Reinforcement behind the handle of a grill's fuel door. Datum: the handle's axis, at the door's inner face, seen from outside.

- Door: 0.8 mm steel sheet, flat behind the handle, with its top fold 30 mm above the axis.
- A bush, 12 mm outside diameter and 14.5 mm long, is welded in on the axis and guides the handle's rod.
- A stop pin, 6 mm across, is welded in 11 mm to the right and 5.5 mm above. It projects 22 mm inward.
- A spring pulls along the rod with 50 N. A hand may press down with 50 N, about 75 mm out from the door.
- Turning the handle hard against the stop, with 50 N on the grip 50 mm from the axis, puts about 450 N on the pin. The cam on the rod's end meets the pin 5.5 mm above the axis, from 15.4 mm behind the door's inner face.
- The front panel is 14.6 mm behind the door's inner face.
- Hot, outdoors. 20,000 a year.

Pressing on the handle puts 50 × 75 = 3,750 N·mm into a 0.8 mm door, which would dent round a bush welded straight to it. A flat plate spreads that moment. At 2 mm it is about 16 times as stiff in bending as the same width of door sheet.

The stop pin asks more. The cam's 450 N acts 13.4 mm clear of the plate, so with the plate alone 6,030 N·mm would go in round a 6 mm pin: 6 × 6,030 / (π × 6 × 2²) = 480 MPa, and DC01 yields at 280 MPa or less. The plate would bend there. So a strap, 24 mm wide, is folded back from the plate's right edge and welded round the bush and the pin, 10 mm behind the door's inner face. It ties the pin to the bush, which takes the opposite push, and leaves the plate about the same 3,750 N·mm as pressing on the handle. The cam acts only 3.4 mm clear of the strap, so at most 450 × 3.4 = 1,530 N·mm goes in round the pin there, about 120 MPa.

The strap ends 2.6 mm short of the front panel and 3.4 mm short of the cam. The bush stands 2.5 mm out of it, which leaves room for the weld. A torch can't reach under the strap, so the bush and the pin are fused to the plate from its outer side, without filler and flush, before it goes on the door.

The plate is 50 mm wide and 90 mm high, and the strap's fold adds 4 mm on the right. The plate runs from 62.5 mm below the axis to 27.5 mm above, so it ends 2.5 mm short of the door's top fold. The load then reaches the stiff folded edge, while the plate still lies flat.

Holes of 12.2 and 6.2 mm locate the bush and the stop pin for welding, so the distance between them comes from the die rather than from a jig. The strap's holes are 12.8 and 6.8 mm, because its two folds can put them a little off. The plate is DC01, blanked in one stroke with 4 mm corners. The strap is then folded round an 8 mm thick bar, with inside radii of 2 mm. The plate is spot welded to the door and painted with it.

The part in CadQuery (millimetres):

```python
"""Latch plate. Stiffens the door round the bush, up to its top flange; a strap folded from it ties the stop pin to the bush"""

import cadquery as cq

PIN_D = 6
RELIEF = 2.5  # the plate stops this short of the door's top fold
DOOR_Z = 640
DOOR_H = 150
LATCH_PLATE = (50, 90, 2)
LATCH_Z = 760
CAM_D = 16
BUSH_D = 12
STOP_AT = ((CAM_D + PIN_D) / 2, 5.5)
STRAP = (35, 24)  # folded back from the plate's edge, welded round the bush and the stop pin
STRAP_SLACK = 0.4  # round the bush and the pin, for the folds' tolerance
STRAP_Z = 10  # behind the door's inner face


width, height, t = LATCH_PLATE
length, across = STRAP
edge, back = width / 2, -STRAP_Z - t
strap_holes = (
    cq.Workplane("XY")
    .circle(BUSH_D / 2 + STRAP_SLACK)
    .moveTo(*STOP_AT)
    .circle(PIN_D / 2 + STRAP_SLACK)
    .extrude(-2 * STRAP_Z)
)
strap = (
    cq.Workplane("XZ", origin=(0, STOP_AT[1] / 2, 0))
    .moveTo(edge - t, 0)  # overlaps the plate, to join it
    .lineTo(edge, 0)
    .tangentArcPoint((2 * t, -2 * t))
    .lineTo(edge + 2 * t, back + 2 * t)
    .tangentArcPoint((-2 * t, -2 * t))
    .lineTo(edge - length, back)
    .lineTo(edge - length, back + t)
    .lineTo(edge, back + t)
    .tangentArcPoint((t, t))
    .lineTo(edge + t, -2 * t)
    .tangentArcPoint((-t, t))
    .lineTo(edge - t, -t)
    .close()
    .extrude(across / 2, both=True)
    .edges("|Z and <X")
    .fillet(4)
    .cut(strap_holes)
)
plate = (
    cq.Workplane("XY")
    .center(0, DOOR_Z + DOOR_H - RELIEF - LATCH_Z - height / 2)
    .rect(width, height)
    .extrude(-t)
    .edges("|Z")
    .fillet(4)

    .faces(">Z")
    .workplane(origin=(0, 0, 0))
    .hole(BUSH_D + 0.2)
    .faces(">Z")
    .workplane(origin=(0, 0, 0))
    .pushPoints([STOP_AT])
    .hole(PIN_D + 0.2)
)

result = plate.union(strap)
```
